Between the copper and the steel of a motor's stator slot there must be insulation for a 600 V inverter link, at up to 130 C. The slot runs through a 74 mm stack. Its half section, measured from the motor's axis along the slot's centreline and then sideways, has corners at (49.5, 2), (50.2, 9.75), (64.8, 15.05) and (70.2, 0), and it is open 4 mm wide toward the bore. A needle winds 1.5 mm enamelled wire through that opening, and the wire crosses the tooth 6 mm beyond each end of the stack, over edges of 2 mm radius. After winding, a plastic wedge as long as the insulation is pushed in along the slot; its foot, 14 mm wide, lies on the insulation behind the two tooth tips and shuts the opening. There are nine slots in a motor, so 36,000 pieces a year.

Room taken here is lost to copper, so the insulation is a thin film: 0.25 mm PET, which bears the 130 C. It is die cut flat and folded hot over a form, with five folds of 0.5 mm inner radius that follow the slot's corners.

The film covers both tooth sides, the floor and the backs of the two tooth tips. It stops 0.8 mm short of each lip, so the needle's opening stays free. The wedge's foot then covers these bare strips and reaches 4.2 mm past the film's edges, which keeps the copper off the steel there.

Sparks would creep round the ends of the stack first. The liner is therefore 82 mm long and stands 4 mm out at each end. It stops where the 2 mm radius begins, so the wire doesn't bend over its edge.

The part in build123d (millimetres):

```python
"""Slot liner. It covers the slot almost from lip to lip and stands out of both ends of the stack, which keeps the wire away from the stack's edges.

The motor's axis is z and the slot's centreline is x; z = 0 is the liner's own end, 4 before the stack."""

import math
from build123d import *

SHEET_T = 0.5
SHEETS = 148
STACK_L = SHEETS * SHEET_T
STATOR_BORE = 95
SLOTS = 9
TOOTH_W, SHOE_BACK, SHOE_TIP, SLOT_MOUTH, YOKE_BACK = 16, 50.5, 2, 4, 66
LINER_T = 0.25
CREEPAGE = 4


def polar(r, angle):
    return r * math.cos(math.radians(angle)), r * math.sin(math.radians(angle))


def swung(point, angle):
    c, s = polar(1, angle)
    return (point[0] * c - point[1] * s, point[0] * s + point[1] * c, *point[2:])


def outline(points, plane=Plane.XY):
    """A polygon; a corner's third number is its radius."""
    with BuildSketch(plane) as sketch:
        with BuildLine():
            Polyline(*[p[:2] for p in points], close=True)
        make_face()
        for x, y, r in [p for p in points if len(p) == 3]:
            fillet(sketch.vertices().sort_by_distance((x, y, 0))[0], r)
    return sketch.sketch


HALF_SLOT = 180 / SLOTS


def slot_outline(shoe, shoe_tip, tooth, yoke, r):
    """A slot about +x, open to the bore. shoe and yoke are measured along the tooth beside it."""
    side = [(STATOR_BORE / 2 - 3, -SLOT_MOUTH / 2), (shoe_tip, -SLOT_MOUTH / 2, r), swung((shoe, tooth / 2, r), -HALF_SLOT), swung((yoke, tooth / 2, r), -HALF_SLOT)]
    return [*side, (yoke / polar(1, HALF_SLOT)[0], 0, r), *[(p[0], -p[1], *p[2:]) for p in reversed(side)]]


SLOT = slot_outline(SHOE_BACK, STATOR_BORE / 2 + SHOE_TIP, TOOTH_W, YOKE_BACK, 0.5)
LINER_L = STACK_L + 2 * CREEPAGE
LINER_R = 2 * LINER_T
LINER_END = tuple(a + (b - a) / 10 for a, b in zip(SLOT[1][:2], SLOT[2][:2]))
LINER_PATH = [LINER_END, *[p[:2] for p in SLOT[2:7]], (LINER_END[0], -LINER_END[1])]


def beside(path, gap):
    """The corners of a path that runs so far to the left of the given one."""
    lefts = [Vector(a[1] - b[1], b[0] - a[0]).normalized() for a, b in zip(path, path[1:])]
    shifts = [(a + b) * (gap / (1 + a.dot(b))) for a, b in zip([lefts[0], *lefts], [*lefts, lefts[-1]])]
    return [(p[0] + s.X, p[1] + s.Y) for p, s in zip(path, shifts)]


def folded(path, thick, radius):
    """The section of a strip that lies to the left of a path, bent to an inner radius at each corner."""
    other = beside(path, thick)
    left = [(b[0] - a[0]) * (c[1] - b[1]) > (b[1] - a[1]) * (c[0] - b[0]) for a, b, c in zip(path, path[1:], path[2:])]
    right_side = [path[0], *[(*p, radius + thick * turn) for p, turn in zip(path[1:], left)], path[-1]]
    left_side = [other[0], *[(*p, radius + thick * (not turn)) for p, turn in zip(other[1:], left)], other[-1]]
    return right_side + left_side[::-1]


with BuildPart() as liner:
    extrude(outline(folded(LINER_PATH, LINER_T, LINER_R)), LINER_L)

result = liner.part
```
